The back half of a toy robot's head carries the electronics. Origin in the head's middle, y back, z up. The front half meets it at y 0 on a ball of radius 33.6, with a lip 0.55 wide and 0.8 high, and screw bosses, 5.2 across, that end at x ±16.5, z -19, y -8 and x 0, z 26.3, y -5.

It must hold:
- a speaker, 28 across, rim facing back at y 21, z 6, which needs to be heard;
- a circuit board, 44 x 28, back face at y 11, holes at x ±18.5, z -1;
- a slide switch, face at y 19.1, z -15.5, screws 15 apart, with a 3 mm knob that travels 3.

All are fitted from the front. Ears, 21 across and 11 deep, sit at x ±34.6, z -12, tilted 13°; from each a fin, 4 wide, runs up the seam to z 12. A crest, 29.4 wide, is cemented over the top in a seat 0.35 deep; behind, it ends at z 23 and hides the upper screw. The neck stands on a 1.3 deck, top at z -33.5, whose halves close round a hexagonal hole, 8.1 to its corners, two of which lie on the parting. Ten leads, 0.9 thick, pass down through the neck. 110 N may press on the head. 150,000 yearly.

Everything goes in from the front, so every seat is a boss or ring that stands on the rear wall and pulls along y. One ABS moulding, 1.5 thick, does it all. The ball's centre lies 2.5 in front of the parting, which gives the rim over 4° of draft.

The speaker drops into a ring with a recess 1.6 deep, where it is glued, in front of 19 holes of 2.2. The board stands on two 5.2 bosses. The switch has two slimmer ones, 4.4 across, and a slot of 7 x 4 for its knob.

The three closing screws sit in wells, 7.4 across with a 2 mm floor. The wells reach over the parting and centre on the front half's bosses. A rebate, 0.06 wider than the lip, takes it. The neck's half hexagon and flange hang through the deck's hole, and the torso traps them. Neck and flange stand 1.5 apart at the parting, which leaves the deck 0.2 there, and 0.1 at the flange's far edge, since the deck leans more than the flange. At 2.0 apart they would leave 0.7 at the parting, and the head would rattle as the toy walks. The front half's designer is asked for the same heights at the parting: the neck's underside at z -33.45 and the flange's top at z -34.94.

CAD program (build123d, mm):

```python
"""Helmet back."""

import math
from collections import namedtuple
from functools import cache
from build123d import *

FRONT, BACK = -1, 1
WALL = 1.3
RIB = 1.4
LIP, LIP_H, LIP_PLAY = 0.55, 0.8, 0.06  # each front shell has a lip, which stands in a rebate of its back shell
DRAFT = math.tan(math.radians(0.7))  # ribs, bosses and pockets
LEAN = math.tan(math.radians(1.2))  # outer skins
REACH = 45  # further from the parting than any shell
GROOVE = 0.32  # depth of the panel lines
SEAT = 0.35
CEMENT = 0.05
PILOT_D, PILOT_L, CLEAR_D = 2.1, 8, 2.8
BOSS_D, WELL_D, WELL_BORE, WELL_FLOOR = 5.2, 7.4, 5.4, 2
Form = namedtuple("Form", "rows fullness at foot skew", defaults=((0, 0, 0, 0), LEAN, 0))


def centred(rows):
    return tuple((z, -half, half, depth) for z, half, depth in rows)


HEAD_R, HEAD_WALL = 33.6, 1.5
HEAD_SET = {FRONT: 0.8, BACK: 2.5}  # each half is a ball whose middle lies this far past the parting
NECK_D, NECK_Z = 34, -33.45  # 1.5 over the flange: the torso's deck, 1.3 thick, lies between them
NECK = Form(centred(((NECK_Z, NECK_D / 2, NECK_D / 2), (-25, NECK_D / 2, NECK_D / 2))), 2)
SPIGOT_R, SPIGOT_BORE, SPIGOT_FLANGE, SPIGOT_Z = 8, 6.3, 10.3, -34.95  # hexagons, but the flange is a rectangle
JAW_LINES = ([(23.8, -18.6), (20.4, -22.4), (16.6, -26)],)
CREST = {FRONT: [(7.8, 18.8), (14.4, 25.5), (15.4, 40)], BACK: [(10, 23), (14.4, 25.5), (15.4, 40)]}
CREST_GAP = 0.14
TEMPLE_RIBS, TEMPLE_PROUD = [(33, 37), (42, 46), (51, 55), (60, 92)], 1.5  # degrees from the top
EAR_AT, EAR_TILT, EAR_D, EAR_L = (34.6, 0, -12), 13, 21, 11
EAR_FIN_W, EAR_FIN_TOP = 4, 12
HEAD_SCREWS = [(16.5, -19, -8), (-16.5, -19, -8), (0, 26.3, -5)]  # x, z, and the y where boss and well meet
SPEAKER_AT, SPEAKER_HOLE, SPEAKER_PITCH = (0, 21, 6), 2.2, 4.2  # in the back of the helmet
SWITCH_AT, SWITCH_PITCH, SWITCH_TRAVEL, SWITCH_KNOB = (0, 19.1, -15.5), 15, 3, 3  # under the speaker
BOARD_AT = (0, 11, 2)
BOARD_HOLES = [(-18.5, -3), (18.5, -3)]
SPEAKER_D = 28


def eased(rows, count):
    """Rows at even steps, on curves that pass through the given ones and never overshoot them."""
    steps = [math.hypot(b[0] - a[0], max(abs(v - u) for u, v in zip(a[1:], b[1:]))) for a, b in zip(rows, rows[1:])]
    rates = [[(v - u) / h for u, v in zip(a, b)] for a, b, h in zip(rows, rows[1:], steps)]
    slopes = [rates[0], *([2 * p * q / (p + q) if p * q > 0 else 0 for p, q in zip(a, b)] for a, b in zip(rates, rates[1:])), rates[-1]]
    out = []
    for i in range(count):
        s, k = i * sum(steps) / (count - 1), 0
        while k < len(steps) - 1 and s > steps[k]:
            s, k = s - steps[k], k + 1
        t, h = s / steps[k], steps[k]
        out.append([(1 + 2 * t) * (1 - t) ** 2 * a + t * (1 - t) ** 2 * h * p + t * t * (3 - 2 * t) * b + t * t * (t - 1) * h * q
                    for a, b, p, q in zip(rows[k], rows[k + 1], slopes[k], slopes[k + 1])])
    return out


def sections(rows, inset):
    """The rows of the body that lies `inset` under the skin (over it, if negative), evenly spaced."""
    moved, last = [], len(rows) - 1
    for k, row in enumerate(rows):
        a, b = rows[max(k - 1, 0)], rows[min(k + 1, last)]
        flares = [math.atan2(out * (b[i] - a[i]), b[0] - a[0]) for i, out in ((1, -1), (2, 1), (3, 1))]
        rise = 1 if k == 0 else -1 if k == last else math.sin(sum(flares) / 3)
        x0, x1, depth = (inset * (1 - rise * math.sin(f)) / math.cos(f) for f in flares)
        moved.append((row[0] + inset * rise, row[1] + x0, row[2] - x1, row[3] - depth))
    return eased(moved, 2 * len(rows) - 2)


def oval(angle, fullness):
    c, s = math.cos(angle), math.sin(angle)
    r = (abs(c) ** fullness + abs(s) ** fullness) ** (-1 / fullness)
    return r * c, r * s


@cache
def half(form, side, inset=0.0):
    """The half of a sculpted body on one side of the parting, drafted all round, its flat ends too."""
    rows, wires, spans = sections(form.rows, inset), [], 10
    for k, (z, x0, x1, depth) in enumerate(rows):
        part, mid, wide = k / (len(rows) - 1), (x0 + x1) / 2, (x1 - x0) / 2
        lean, skew = form.foot + (-LEAN - form.foot) * part, form.skew * (1 - part)
        flat = [oval(math.pi * i / spans, form.fullness) for i in range(spans + 1)]
        flat = [((wide - 1.5 * LEAN * depth * v) * u, depth * v) for u, v in flat]
        points = [Vector(mid + x, side * y, z + lean * y + skew * x) for x, y in flat]
        ends = [Vector(-1.5 * LEAN, way * side, way * lean - 1.5 * LEAN * skew) * (depth * math.pi / spans) for way in (1, -1)]
        arch = Edge.make_spline(points, ends, parameters=list(range(spans + 1)), scale=False)
        wires.append(Location(form.at[:3], (0, form.at[3], 0)) * Wire([arch, Edge.make_line(points[-1], points[0])]))
    return Solid.make_loft(wires)


def block(xs, ys, zs):
    lows = [min(pair) for pair in (xs, ys, zs)]
    return Solid.make_box(*(abs(b - a) for a, b in (xs, ys, zs)), Plane(origin=lows))


def rod(d, start, end, end_d=None):
    way = Vector(end) - Vector(start)
    plane = Plane(origin=start, z_dir=way)
    return Solid.make_cone(d / 2, end_d / 2, way.length, plane) if end_d else Solid.make_cylinder(d / 2, way.length, plane)


def post(d, tip, root):
    """A boss or cored hole: d across at its tip, with draft toward its root."""
    return rod(d, tip, root, d + 2 * DRAFT * (Vector(root) - Vector(tip)).length)


def grown(corners, by):
    """A polygon with every side moved outward."""
    turn = math.copysign(1, sum(a[0] * b[1] - a[1] * b[0] for a, b in zip(corners, corners[1:] + corners[:1])))
    ways = [(Vector(b) - Vector(a)).normalized() for a, b in zip(corners, corners[1:] + corners[:1])]
    outs = [Vector(w.Y, -w.X) * turn for w in ways]
    return [tuple(Vector(p) + (a + b) * (by / (1 + a.dot(b))))[:2] for p, a, b in zip(corners, outs[-1:] + outs, outs)]


def drafted(corners, axis, tip, root, draft=DRAFT):
    """A polygon at `tip` along the axis, carried to `root` with draft. Its corners are (y, z), (x, z) or (x, y)."""
    k = "xyz".index(axis)
    levels = ((corners, tip), (grown(corners, draft * abs(root - tip)), root))
    return Solid.make_loft([Wire.make_polygon([(*p[:k], level, *p[k:]) for p in points]) for points, level in levels], ruled=True)


def square(us, vs):
    return [(us[0], vs[0]), (us[1], vs[0]), (us[1], vs[1]), (us[0], vs[1])]


def hexagon(r, first=0):
    return [(r * math.cos(math.radians(first + 60 * k)), r * math.sin(math.radians(first + 60 * k))) for k in range(6)]


def rib(xs, zs, side, tip=-1.0):
    """A rib that runs from a shell's wall to `tip` off the parting."""
    return drafted(square(xs, zs), "y", side * tip, side * REACH)


def flipped(points):
    return [(-x, z) for x, z in reversed(points)]


def both(points):
    """A line and its mirror image about x = 0, as one."""
    return flipped(points) + points[points[0][0] == 0:]


def outline(*runs):
    """A face inside runs of points: each run a spline, with straight lines between the runs."""
    edges = []
    for run, after in zip(runs, runs[1:] + runs[:1]):
        if len(run) > 1:
            edges.append(Edge.make_spline([Vector(p) for p in run]) if len(run) > 2 else Edge.make_line(*run))
        if run[-1] != after[0]:
            edges.append(Edge.make_line(run[-1], after[0]))
    return Face(Wire(edges))


def polygon(points):
    return outline(*[[p] for p in points])


def panel_line(points, body, side, depth):
    """A V groove in a skin, along a line drawn in x and z; it leans toward the pull of the mould."""
    path, count, pull = Edge.make_spline([(x, 0, z) for x, z in points]), 2 * len(points), Vector(0, side, 0)
    skin, vees = body.faces().sort_by(SortBy.AREA)[-1], []
    for k in range(count + 1):
        way = path % (k / count)
        spot, normal = skin.find_intersection_points(Axis(path @ (k / count) + way * 0.3 * ((k == count) - (k == 0)), pull))[0]
        along = (way - pull * (way.dot(normal) / pull.dot(normal))).normalized()
        up = normal + pull * 0.4
        up = (up - along * up.dot(along)).normalized()
        root = spot - normal * depth
        vees.append([root, *(root + up * 1.6 + along.cross(up) * 1.5 * hand for hand in (1, -1))])
    rails = [Edge.make_spline(list(rail), parameters=list(range(count + 1))) for rail in zip(*vees)]
    flanks = [Face.make_surface_from_curves(rails[k - 1], rails[k]) for k in range(3)]
    return Solid(Shell(flanks + [Face(Wire.make_polygon(vees[k])) for k in (0, -1)])).fix()


def mirrored_lines(lines):
    """Panel lines of the robot's left side, and those of its right."""
    crossing = [both(line[::-1]) for line in lines if line[-1][0] == 0]
    return crossing + [copy for line in lines if line[-1][0] for copy in (line, flipped(line))]


def other_hand(shape):
    return shape.mirror(Plane.YZ)


def pair(*shapes):
    return [*shapes, *map(other_hand, shapes)]


def seam_face(bodies):
    """What half bodies cover of the parting."""
    return [Face(face.outer_wire()) for body in bodies for face in body.faces() if face.bounding_box().size.Y < 0.01]


def seam_step(bodies, side, wall=WALL, gaps=()):
    """The lip on a front shell's rim, or its rebate in the back shell. bodies(inset): the front halves under the skin."""
    outer, inner, height = (wall - LIP, wall - 0.03, LIP_H) if side == FRONT else (wall - LIP - LIP_PLAY, wall + 0.3, LIP_H + LIP_PLAY)
    with BuildSketch(Plane.XZ) as band:
        add([Plane.XZ.to_local_coords(face) for face in seam_face(bodies(outer))])
        add([*[Plane.XZ.to_local_coords(face) for face in seam_face(bodies(inner))], *gaps], mode=Mode.SUBTRACT)
    return [Solid.extrude(face, (0, height, 0)) for face in band.sketch.faces()]


def columns(screws, side):
    """What the screws of two half shells need inside them: bosses in the front half, wells in the back."""
    if side == FRONT:
        return [post(BOSS_D, (x, y, z), (x, -REACH, z)) for x, z, y in screws]
    return [post(WELL_D, (x, y - 1, z), (x, REACH, z)) for x, z, y in screws]


def well_ends(screws):
    """The wells reach across the parting, and centre on the bosses."""
    return [rod(WELL_D - 0.1, (x, y - 1, z), (x, 0, z), WELL_D + 2 * DRAFT * (1 - y)).cut(rod(BOSS_D + 0.1, (x, y, z), (x, y - 1, z), BOSS_D + 0.6)) for x, z, y in screws]


def pilot(mouth, way, length=PILOT_L, d=PILOT_D):
    """The cored hole that a screw taps: d across at half its depth, with a lead-in."""
    taper = DRAFT * length / 2
    profile = [(0, 0), (d / 2 + taper + 0.25, 0), (d / 2 + taper, 0.4), (d / 2 - taper, length), (0, length)]
    return Plane(origin=mouth, z_dir=way).location * turned(profile)


def screw_holes(screws, side, depths=None):
    """Tall bosses are cored deeper than their screws go."""
    if side == FRONT:
        return [pilot((x, y, z), (0, -1, 0), depth) for (x, z, y), depth in zip(screws, depths or [PILOT_L] * len(screws))]
    return [post(WELL_BORE, (x, y + WELL_FLOOR, z), (x, REACH, z)).fuse(rod(CLEAR_D, (x, y, z), (x, y + WELL_FLOOR, z))) for x, z, y in screws]


def turned(profile):
    """A body of revolution about z through (r, z)."""
    return Solid.revolve(Plane.XZ * polygon(profile), 360, Axis.Z)


EAR_PLACE = Location(EAR_AT, (0, 90 + EAR_TILT, 0))


@cache
def ball(side, inset=0.0, flatter=0.0):
    """Half of the helmet's ball."""
    behind = HEAD_SET[side] + flatter
    plane = Plane((0, -side * behind, 0), x_dir=(0, -side, 0), z_dir=(1, 0, 0))
    return Solid.make_sphere(math.hypot(HEAD_R - inset, behind), plane).split(Plane((0, 0, 0), z_dir=(0, side, 0)))


def crest_seat(side, gap=0.0):
    return drafted(grown(both(CREST[side]), gap), "y", -side, side * REACH)


def ear_plug(gap=0.0):
    """The ear's tapered drum, in its own frame: its face lies on z = 0."""
    return rod(EAR_D + 2 * gap, (0, 0, 0), (0, 0, -EAR_L - 0.5 * bool(gap)), EAR_D - 1.2 + 2 * gap - 0.05 * bool(gap))


def helmet_openings():
    """Ears, their fins and the neck's bore: all lie across the parting."""
    fin = block((28, 38), (-EAR_FIN_W / 2 - CEMENT, EAR_FIN_W / 2 + CEMENT), (-6, EAR_FIN_TOP + CEMENT))
    return [*pair(EAR_PLACE * ear_plug(CEMENT), fin), drafted(hexagon(SPIGOT_BORE), "z", -45, -28, 0)]


def helmet_room(side, inset=HEAD_WALL):
    return ball(side, inset).fuse(half(NECK, side, inset))


def helmet_skin(side):
    with BuildPart() as skin:
        add([ball(side), half(NECK, side)])
        if side == FRONT:
            add([panel_line(line, ball(side), side, GROOVE) for line in mirrored_lines(JAW_LINES)], mode=Mode.SUBTRACT)
        for first, last in TEMPLE_RIBS:  # they fade into the ball away from the seam
            corners = [(r * math.sin(math.radians(a)), r * math.cos(math.radians(a))) for r, a in ((28, first), (40, first), (40, last), (28, last))]
            add(pair(drafted(corners, "y", side * 20, -side).intersect(ball(side, -TEMPLE_PROUD, 3)).solid()))
        add(drafted(hexagon(SPIGOT_R), "z", SPIGOT_Z - RIB / 2, NECK_Z + 1, 0).split(Plane((0, 0, 0), z_dir=(0, side, 0))))
        add(drafted(square((-SPIGOT_FLANGE, SPIGOT_FLANGE), (SPIGOT_Z - RIB + 0.1, SPIGOT_Z - 0.1)), "y", side * (SPIGOT_FLANGE - 1.4), 0))
        add(crest_seat(side, CREST_GAP).cut(ball(side, SEAT)), mode=Mode.SUBTRACT)
    return skin.part


def helmet_seam(side):
    """It stops short of the crest's seat, the ears and the neck."""
    top = HEAD_R + 5
    gaps = [square((-16.5 + 0.3 * side, 16.5 - 0.3 * side), (0, top)), square((-top, top), (-top, EAR_FIN_TOP + 1 - 0.3 * side))]
    jaws = [square((hand * 15, hand * top), (-top, -23 + 0.3 * side)) for hand in (1, -1)]
    return seam_step(lambda inset: [ball(FRONT, inset)], side, HEAD_WALL, [polygon(gaps[0]), polygon(gaps[1]).cut(*map(polygon, jaws))])


def helmet_back_holes():
    """The speaker's holes and the slot for the switch."""
    spots = [(0, 0), *hexagon(SPEAKER_PITCH, 30), *hexagon(2 * SPEAKER_PITCH, 30), *hexagon(math.sqrt(3) * SPEAKER_PITCH)]
    holes = [rod(SPEAKER_HOLE, (x, 23, SPEAKER_AT[2] + z), (x, REACH, SPEAKER_AT[2] + z)) for x, z in spots]
    wide, high = (SWITCH_KNOB + SWITCH_TRAVEL + 1) / 2, (SWITCH_KNOB + 1) / 2
    return holes + [rib((-wide, wide), (SWITCH_AT[2] - high, SWITCH_AT[2] + high), BACK, 21)]


x, y, z = SPEAKER_AT
seat = post(SPEAKER_D + 2.6, (x, y - 1.6, z), (x, REACH, z)).cut(rod(SPEAKER_D - 2, (x, y, z), (x, REACH, z), SPEAKER_D - 2.6),
                                                                rod(SPEAKER_D + 0.5, (x, y - 1.6, z), (x, y, z), SPEAKER_D + 0.2))
board = [(bx, BOARD_AT[1], BOARD_AT[2] + bz) for bx, bz in BOARD_HOLES]
switch = [(way * SWITCH_PITCH / 2, SWITCH_AT[1], SWITCH_AT[2]) for way in (1, -1)]
bosses = [post(d, at, (at[0], REACH, at[2])) for d, places in ((BOSS_D, board), (4.4, switch)) for at in places]
with BuildPart() as shell:
    add(helmet_skin(BACK))
    add(helmet_room(BACK).cut(seat, *bosses, *columns(HEAD_SCREWS, BACK)), mode=Mode.SUBTRACT)
    add(helmet_seam(BACK), mode=Mode.SUBTRACT)
    add(well_ends(HEAD_SCREWS))
    add([pilot(at, (0, 1, 0), 11) for at in board], mode=Mode.SUBTRACT)
    add([pilot(at, (0, 1, 0), 5.3, 1.75) for at in switch], mode=Mode.SUBTRACT)
    add(helmet_openings() + helmet_back_holes() + screw_holes(HEAD_SCREWS, BACK), mode=Mode.SUBTRACT)

result = shell.part
```
